The sealing ring of a suction cup wears out on oily, scaly sheet metal, and the user must be able to change it without tools. It sits on a metal base. With the sheet as datum, the base's rim is 176 mm in diameter from 8 to 24 mm high, with a groove of 168 mm diameter between 13 and 19 mm. The cup is meant to carry 1,060 N and must be able to hold twice that at -72 kPa. Sheets may sag or be slightly rough. 1,600 are fitted to new lifters each year, and spares come on top.

Twice 1,060 N at -72 kPa needs an effective diameter of 194 mm. A soft lip seals somewhat inside its edge, so I make it 230 mm across and count on 200, to be confirmed by a pull test. Nitrile withstands the oil, and at 60 Shore A it follows rough sheet yet keeps its shape.

No clamp ring is needed. The bore is moulded 1.8 mm small on the radius and stretches 2% onto the rim. A tongue 6.8 mm high is squeezed into the 6 mm groove, which seals the joint and keeps the ring from rolling off, yet it can be pulled out by hand.

The skirt slopes outward to a flat land 4 mm wide, moulded 1.5 mm below the sheet's plane so that it is pressed on before the vacuum builds. A compression mould in two halves parts at the edges of lip and tongue, away from the sealing land.

The model, in build123d:

```python
"""Cup seal."""

import math
from build123d import *

SIDES = (-1, 1)
CUP_D, LIP_T, LIP_W = 230, 2, 4
LIP_PRESS, SEAL_STRETCH, TONGUE_SQUEEZE = 1.5, 1.8, 0.4  # the seal as moulded: 2% under the rim, its tongue 13% over the groove
RIM_D = 176
RIM_Z0 = 8
RIM_Z1 = 24
GROOVE_D, GROOVE_Z0, GROOVE_Z1 = 168, 13, 19


def outline(points, plane=Plane.XY):
    """A face through corners (u, v) or (u, v, radius)."""
    corners, runs = [Vector(p[0], p[1]) for p in points], []
    for k, (point, corner) in enumerate(zip(points, corners)):
        r = point[2] if len(point) > 2 else 0
        a, b = ((corners[(k + s) % len(corners)] - corner).normalized() for s in SIDES)
        half = math.radians(a.get_angle(b)) / 2
        runs.append([corner + a * r / math.tan(half), corner + (a + b).normalized() * (r / math.sin(half) - r), corner + b * r / math.tan(half)] if r else [corner])
    edges = [Edge.make_three_point_arc(*run) for run in runs if len(run) == 3]
    edges += [Edge.make_line(p[-1], q[0]) for p, q in zip(runs, runs[1:] + runs[:1]) if (p[-1] - q[0]).length > 1e-6]
    return plane * Face(Wire.combine(edges)[0])


def turned(profile, mode=Mode.ADD):
    """Revolves (radius, z) corners about Z."""
    revolve(outline(profile, Plane.XZ), Axis.Z, mode=mode)


lip, rim, low, high = CUP_D / 2, RIM_D / 2, GROOVE_Z0 - TONGUE_SQUEEZE, GROOVE_Z1 + TONGUE_SQUEEZE
seat, tongue = rim - SEAL_STRETCH, GROOVE_D / 2 - SEAL_STRETCH
with BuildPart() as part:
    turned([(lip - LIP_W, -LIP_PRESS), (lip, -LIP_PRESS), (lip, LIP_T), (rim + 11, 15, 8), (rim + 7, RIM_Z1, 3), (seat, RIM_Z1), (seat, high), (tongue, high),
            (tongue, low), (seat, low), (seat, RIM_Z0 - 2), (rim + 6, RIM_Z0 - 2, 2), (rim + 10, RIM_Z0, 3)])

result = part.part
```
